Over the service hatch of a patrol robot goes a removable cover that also carries aerials, warning lights and the stop button.

Datum: x forward from the drive axle, y left, z from the floor.

- It stands on a deck at z 518, which is 600 mm wide back to x −545 and narrows to 470 mm at x −610.
- In front, a cowl ends at x −130.5. Its top is level at z 590 out to y ±90, and falls from there to z 565 at y ±300.
- A battery below reaches z 555.
- Separate panels, welded in, close the rear and the step above the cowl.
- Brackets with M4 threads stand at x −142, y ±296, z 534, and may stray by 2 mm.
- Four more M4 screws come up through the deck at x −320 and −515, y ±282, into angles welded inside the cover's side walls.
- On top: two M16 aerials at x −314, y ±150; an M16 satellite aerial at x −375, y 0; an M8 whip at x −422, y −70; two lights, 104 × 190 mm, at x −492, y ±110, on M4 studs 130 mm apart, each plugged in from below at its middle.
- Stop button, 22 mm, at x −180, y 138; reset, 16 mm, at x −232, y 178.
- A router hangs below x −222, y 27 on four M4, 72 × 126 mm apart.
- Rain. 100 a year.

The cover must be light enough to lift by hand, and flat where the fittings sit. I fold it from 2 mm 5052 sheet, laser cut with all its holes, and paint it once its panels and angles are welded in.

The top is level at z 590 out to y ±200. That gives all threaded stems a flat seat, and leaves 33 mm over the battery; the lights overhang the flat by 5 mm. Beyond it the sheet falls 25 mm in 100 mm, which leads rain to the sides and stiffens the panel. Side walls 47 mm high stand on the deck. At the back the top follows the deck's narrowing corners; the rear stays open for its own panel.

The front edge stops 1 mm short of the cowl. The two are in line out to y ±90; beyond that the lid stands up to 13 mm higher, and the front panel closes the step. The side holes are 8 mm for M4 screws with thick washers, so brackets may stray by 2 mm along and up while the lid keeps its place. Shims fill the gap between bracket and wall, 2 mm as drawn. Stems of 16 mm have 16.3 mm holes, and the stop button the standard 22.3 mm.

CAD program (build123d, mm):

```python
"""Lid."""

import math
from build123d import *

UP = (0, 0, 1)
SIDES = (1, -1)
CLEAR = {2: 2.4, 3: 3.4, 4: 4.5, 5: 5.5, 6: 6.6, 8: 9}
SKIN = 2
EDGE_BREAK = 0.3  # on open cut edges of sheet that is too large to tumble; edge=0 gives the piece as the laser leaves it
DECK_Z = 518
DECK_Y = 300
DECK_CORNER = -545
DECK_REAR = -610
DECK_REAR_Y = 235
ROOF_Z = 590
EAVE_Z = 565
SEAM_X = -131
LID_FLAT = 200
LUG_HOLE = 16
COVER_HOLE = 8
SIDE_SCREW_X = (SEAM_X + 11, SEAM_X - 11)
ANTENNA_X = -314
ANTENNA_Y = 150
FLASHER_X = -492
FLASHER_Y = 110
FLASHER_STUDS = 130
GNSS_AT = (-375, 0)
WHIP_AT = (-422, -70)
ROUTER_AT, ROUTER_SCREWS = (-222, 27), [(a * 36, b * 63) for a in SIDES for b in SIDES]
STOP_AT, RESET_AT = (-180, 138), (-232, 178)


def at(point, z=UP, x=None):
    return Plane(origin=point, x_dir=x, z_dir=z).location


def rod(diameter, start, end, place=Location()):
    return Solid.make_cylinder(diameter / 2, end - start, Plane.XY.offset(start)).moved(place)


def folded(facets, outward, thickness=SKIN, edge=0):
    """Flanges and bends of a sheet whose outer face runs over the given facets.

    Each facet hangs on the first earlier one that shares an edge with it, by a bend with an inner
    radius of one thickness. Other shared edges are weld seams. outward is the first facet's normal.
    edge is the chamfer on both faces of each flange's cut edges, and round the ends of sharp bends.
    """
    loops = [[Vector(p) for p in facet] for facet in facets]
    edges = lambda loop: list(zip(loop, loop[1:] + loop[:1]))
    normal = lambda loop: sum((a.cross(b) for a, b in edges(loop)), Vector()).normalized()
    if normal(loops[0]).dot(Vector(outward)) < 0:
        loops[0].reverse()
    meetings = []
    for child in range(1, len(loops)):
        shared = [(k, a, b) for k in range(child) for a, b in edges(loops[k]) if a in loops[child] and b in loops[child]]
        if shared[0][1:] in edges(loops[child]):
            loops[child].reverse()
        meetings += [(k, child, a, b, n == 0) for n, (k, a, b) in enumerate(shared)]
    normals, faces, bends = [normal(loop) for loop in loops], [Face(Wire.make_polygon(loop)) for loop in loops], []
    for parent, child, a, b, bent in meetings:
        along = (b - a).normalized()
        angle = math.atan2(normals[parent].cross(normals[child]).dot(along), normals[parent].dot(normals[child]))
        radius = 2 * thickness if angle > 0 else thickness
        setback = radius * math.tan(abs(angle) / 2) if bent else thickness * math.tan(abs(angle) / 2) + 0.2
        inwards = normals[parent].cross(along), along.cross(normals[child])
        for k, inward in zip((parent, child), inwards):
            p, q = a - along * 12, b + along * 12
            strip = Face(Wire.make_polygon([p - inward * 12, q - inward * 12, q + inward * setback, p + inward * setback]))
            faces[k] = (faces[k] - strip).faces().sort_by(SortBy.AREA)[-1]
        if bent:
            bends.append((parent, child, a, b, along, inwards, angle, radius, setback))
    solids = [Solid.extrude(face, n * -thickness) for face, n in zip(faces, normals)]
    if edge:
        roots = [(k, a + inward * setback, inward) for *flanges, a, _, _, inwards, _, _, setback in bends for k, inward in zip(flanges, inwards)]
        for k, flange in enumerate(solids):
            free = lambda e: all(abs((e.center() - root).dot(inward)) > 1e-3 for n, root, inward in roots if n == k)
            cut = [e for e in flange.edges() if e.length > 1.5 * thickness and free(e)]
            solids[k] = flange.chamfer(edge, None, cut) if cut else flange
    for parent, child, a, b, along, inwards, angle, radius, setback in bends:
        spans = [[(Vector(v) - a).dot(along) for v in faces[k].vertices() if abs((Vector(v) - a).dot(inward) - setback) < 1e-4]
                 for k, inward in zip((parent, child), inwards)]
        relief = [0.75 * thickness * (sum(end in other[2:4] for other in bends) > 1) for end in (a, b)]
        p, q = (a + inwards[0] * setback + along * s for s in (max(map(min, spans)) + relief[0], min(map(max, spans)) - relief[1]))
        depth = normals[parent] * -thickness
        axis = Axis(p - normals[parent] * math.copysign(radius, angle), along * math.copysign(1, angle))
        bend = Solid.revolve(Face(Wire.make_polygon([p, q, q + depth, p + depth])), math.degrees(abs(angle)), axis)
        solids.append(bend.chamfer(edge, None, bend.edges().filter_by(GeomType.CIRCLE)) if edge and abs(angle) > math.radians(60) else bend)
    return solids[0].fuse(*solids[1:], tol=1e-5)


def roof(y, flat, under=0):
    """Height of the lid or cowl, which is level out to flat and falls from there to the eave."""
    fall = (ROOF_Z - EAVE_Z) / (DECK_Y - flat)
    return ROOF_Z - fall * max(abs(y) - flat, 0) - under * math.hypot(1, fall)


def both_sides(points):
    return [*points, *[(x, -y, z) for x, y, z in reversed(points)]]


def left_and_right(*facets):
    return [[(x, s * y, z) for x, y, z in facet] for facet in facets for s in SIDES]


def wall(a, b, low):
    return [a, b, (b[0], b[1], low), (a[0], a[1], low)]


SIDE_SCREWS = [at((x, s * DECK_Y, DECK_Z + LUG_HOLE), (0, s, 0)) for x in SIDE_SCREW_X for s in SIDES]


def pierced(diameter, places):
    return [rod(diameter, -SKIN - 1, SKIN + 1, place) for place in places]


edge = EDGE_BREAK

front = SEAM_X - 0.5
ridge, eave = [(DECK_REAR, LID_FLAT, ROOF_Z), (front, LID_FLAT, ROOF_Z)], [(front, DECK_Y, EAVE_Z), (DECK_CORNER, DECK_Y, EAVE_Z)]
bevel = [*ridge, *eave, (DECK_REAR, DECK_REAR_Y, roof(DECK_REAR_Y, LID_FLAT))]
with BuildPart() as lid:
    add(folded([both_sides(ridge), *left_and_right(bevel, wall(*eave, DECK_Z))], UP, edge=edge))
    with BuildSketch(Plane.XY.offset(ROOF_Z)):
        with Locations((ANTENNA_X, ANTENNA_Y), (ANTENNA_X, -ANTENNA_Y), GNSS_AT, RESET_AT):
            Circle(16.3 / 2)
        with Locations(STOP_AT):
            Circle(22.3 / 2)  # IEC 60947-5-1 button hole
        with Locations(WHIP_AT):
            Circle(8.3 / 2)
        with Locations((FLASHER_X, FLASHER_Y), (FLASHER_X, -FLASHER_Y)):
            Circle(7)
            with GridLocations(0, FLASHER_STUDS, 1, 2):
                Circle(CLEAR[4] / 2)
        with Locations(ROUTER_AT), Locations(*ROUTER_SCREWS):
            Circle(CLEAR[4] / 2)
    extrude(amount=-SKIN, mode=Mode.SUBTRACT)
    add(pierced(COVER_HOLE, SIDE_SCREWS[2:]), mode=Mode.SUBTRACT)

result = lid.part
```
